Quail egg scissors need a blade that pierces the shell with 15 N and slices a cap off as it slides across a flat plate with a 22 mm hole, in which the egg sits. Measured from the pivot with the tool closed, y towards the egg and x towards this blade's own handle, the hole's centre is at (-2.5, 34) and the plate around it is an oval, 38 mm along x and 27 mm along y; the blade comes from -x, must have cut the whole hole by then, and may leave nothing sharp outside the oval. It turns on a 3.6 mm journal under a 7 mm spring washer, carries a plastic handle whose neck spans x = 1 to 10 at y = -18 and 1 to 20 at y = -41, sees 50 N at the fingers, 68 mm from the pivot, if jammed, and is washed after use; 200,000 are made a year.

A single point starts the cut where a long edge would crush the shell. It stops at (14.5, 34), 6 mm past the hole and 2 mm inside the oval. From there two straight edges slope back with 85 degrees between them. They pass 17 x sin 42.5° = 11.5 mm from the hole's centre, so they clear its 11 mm radius; at 75 degrees they would pass at 10.3 mm and leave membrane uncut.

The bevels are 35 degrees, on the outer face only, so that the underside slides flat on the plate. I blank the part from 420 stainless strip with about 0.3 mm of stock on the tooth's edges, harden it, grind it to 1.4 mm and sharpen it last. The lower bevel turns off the blade 18 mm from the point, just before the curved relief, to let the wheel out.

The pivot hole is 3.7 mm, for 0.1 mm of play. Inside the neck the tang widens to about 13 mm and has two holes for the plastic to fill.

The part in CadQuery (millimetres):

```python
"""Pointed blade."""

from math import cos, radians, sin, tan
import cadquery as cq

blade_t = 1.4  # ground on both faces from 1.6 strip
corner_r = 0.8
heel = (-7.7, -6.2)
crotch = (2, -14.2)
shoulder = (7.3, 5.3)
spine_r = 180
relief_r = 19
tang = [(8.7, -26), (11, -33), (16.5, -41), (8, -42.5), (5, -47.5), (3, -47.5), (3, -21), (2.1, -18.5)]
anchors = [(6.5, -30), (8.5, -37.5)]  # holes that the handle's plastic fills
anchor_d = 2.5
oval_w = 38
egg_x, egg_y, egg_d = 2.5, 34, 22
overrun = 6  # of the point past the hole, closed
point_angle = 85  # closed, both edges lie 0.5 past the far rim
upper_edge, lower_edge = 20.5, 19
edge_stock = 0.5  # on the blank's tooth, ground away with the bevels
bevel_angle = 35
run_out, run_out_angle = 18, -60  # the lower bevel turns off the blade this far from the point
pivot_hole = 3.7
point = cq.Vector(egg_d / 2 + overrun - egg_x, egg_y)


def heading(angle):
    return cq.Vector(cos(radians(angle)), sin(radians(angle)))


def on_edge(side, length):
    """A place on the upper (1) or lower (-1) cutting edge, so far from the point."""
    return point - heading(-side * point_angle / 2) * length


bevel_line = [on_edge(-1, run_out) + heading(run_out_angle) * 6, on_edge(-1, run_out), point, on_edge(1, upper_edge + 5)]


def blade_outline(*head):
    """Tang, shank, spine and relief, closed by the corners of the head."""
    return (
        cq.Workplane("XY")
        .moveTo(*shoulder)
        .polyline([*tang, crotch, heel], includeCurrent=True)
        .radiusArc(head[0], spine_r)
        .polyline(head[1:], includeCurrent=True)
        .radiusArc(shoulder, -relief_r)
        .close()
    )


def pointed_blank():
    head = [p + cq.Vector(edge_stock, 0) for p in (on_edge(1, upper_edge), point, on_edge(-1, lower_edge))]
    return blade_outline(*head).extrude(blade_t).edges("|Z").fillet(corner_r)


blade = (
    pointed_blank()
    .pushPoints([(0, 0)])
    .circle(pivot_hole / 2)
    .pushPoints(anchors)
    .circle(anchor_d / 2)
    .cutBlind(blade_t)
)

# bevels
ground = [*bevel_line[::-1], (oval_w, bevel_line[0].y), (oval_w, bevel_line[-1].y)]
bevels = (
    cq.Workplane("XY", origin=(0, 0, blade_t))
    .polyline(ground)
    .close()
    .offset2D(blade_t / tan(radians(bevel_angle)), "intersection")
    .workplane(offset=-blade_t)
    .polyline(ground)
    .close()
    .loft(combine=False)
)

result = blade.cut(bevels)
```
